This is the lower shelf of a service robot's frame. It carries a tray with a litre of liquid, a pump and a supplies bin, 40 N in all. Ten a year.

Datum: robot centre and floor; x to its left, y backward. The shelf's upper face is at z 209.

- Four 20 x 20 mm posts, centred at x ±95, y ±68, each cross-drilled along x for an M5 bolt at z 189. The bolts come from outside.
- Tray screws, M3 from above: x 19.5 and 55.5, y ±85.
- Rear cover screws, M3 from above: x ±44.6, y 122.6.
- A 14 mm drain socket passes down at x -66, y 92.
- Cable grommets for 20 mm holes in 3 mm sheet: (114, 38), (-114, 38) and (114, -18).

Side covers have lugs at radius 136.6, centred at (±134.5, 23.7) and (±99.9, 93.2), which should find backing at the shelf's edge when someone leans on them. Wiring runs below, up to z 202.

The shelf has to meet four posts sideways and stay flat on top. I cut it from 3 mm aluminium 5052-H32, which bends without cracking and suits the grommets.

It is a disc of 136 mm radius, so the cover lugs touch its edge after 0.6 mm. At each post the disc is notched, and a 20 mm wide tab is bent down against the post's inner face. The notch is 3 mm wider than the tab on each side, as bend relief. Each tab holds a clinched M5 nut at z 189, so the bolt is tightened from outside with no spanner within. The post holes then set the shelf's height.

Even one M5 bolt could carry all 40 N, so strength does not decide anything here. The M3 holes are tapped in the sheet, and the drain socket gets a 15 mm hole.

The model, in build123d:

```python
"""Tank deck."""

import math
from build123d import *

WALL = 3
SILL_Z = 212  # the heads of the rear cover's screws bear here
SILL_R, SILL_SCREWS_AT = 125, (160, 200)
POST = 20
POST_X = 95
POST_Y = 68
SHEET = 3
DECK_R = 136
TANK_DECK_Z = 209
TAB_L = 30
TAB_SCREW = 20
WAY_D = 20
DECK_WAYS = [(114, 38), (-114, 38), (114, -18)]
TRAY_Z = TANK_DECK_Z + WALL
DRAIN_AT = (-66, 92)
DRAIN_D = 10
BIN_AT = (37.5, 4)
TRAY_SCREWS = [(BIN_AT[0] + x, y) for x in (-18, 18) for y in (-85, 85)]
UP = (0, 0, 1)
UNDER = (Align.CENTER, Align.CENTER, Align.MAX)
CUT = Mode.SUBTRACT


def seat(point, outward):
    """Where a screw's head bears: z points out of the work."""
    return Location(Plane(origin=point, z_dir=outward))


def sunk(places, depth):
    return [place * Pos(0, 0, -depth) for place in places]


def polar(r, bearing, z=0):
    return Vector(r * math.sin(math.radians(bearing)), -r * math.cos(math.radians(bearing)), z)


def corners(pitch, centre=(0, 0)):
    return [(centre[0] + i * pitch[0] / 2, centre[1] + j * pitch[1] / 2) for i in (-1, 1) for j in (-1, 1)]


def flat_seats(points, z, outward=UP):
    return [seat((x, y, z), outward) for x, y in points]


POSTS = corners((2 * POST_X, 2 * POST_Y))
SILL_SEATS = [seat(polar(SILL_R + 5.5, a, SILL_Z), UP) for a in SILL_SCREWS_AT]


def tab_seats(deck_z):
    return [seat((math.copysign(POST_X - POST / 2 - SHEET, x), y, deck_z - TAB_SCREW), (-math.copysign(1, x), 0, 0)) for x, y in POSTS]


def holes(places, d, depth, above=0):
    with Locations(*sunk(places, -above)):
        Cylinder(d / 2, depth + above, align=UNDER, mode=CUT)


def strip(plane, points, t):
    """The section of bent sheet along its middle line; the inside radius is one thickness."""
    with BuildSketch(plane) as s:
        with BuildLine():
            FilletPolyline(*points, radius=1.5 * t)
        trace(line_width=t)
    return s.sketch


CLINCH_M5_HOLE = 6.4


def deck(top, tapped, ways):
    """A round deck, notched for the posts, with a tab bent down along each."""
    face = POST_X - POST / 2
    with BuildPart() as p:
        with BuildSketch(Plane.XY.offset(top - SHEET)) as s:
            Circle(DECK_R)
            with Locations(*corners((2 * (face - 3 * SHEET + 40), 2 * POST_Y))):
                Rectangle(80, POST + 2 * SHEET, mode=CUT)
            fillet([v for v in s.vertices() if abs(v.X) > face and abs(v.Y) > 1], 2)
        extrude(amount=SHEET)
        for x, y in POSTS:
            way, mid = math.copysign(1, x), top - SHEET / 2
            bend = way * (face - SHEET / 2)
            extrude(strip(Plane.XZ.offset(-y), [(way * (face - 4 * SHEET), mid), (bend, mid), (bend, top - TAB_L)], SHEET), amount=POST / 2, both=True)
        fillet(p.edges().filter_by(Axis.X).group_by(Axis.Z)[0], 3)
        holes(tab_seats(top), CLINCH_M5_HOLE, SHEET)
        holes(tapped, 3, 12)
        holes(flat_seats(ways, top), WAY_D, SHEET)
    return p.part


with BuildPart() as p:
    add(deck(TANK_DECK_Z, flat_seats(TRAY_SCREWS, TRAY_Z) + SILL_SEATS, DECK_WAYS))
    holes(flat_seats([DRAIN_AT], TANK_DECK_Z), DRAIN_D + 5, SHEET)

result = p.part
```
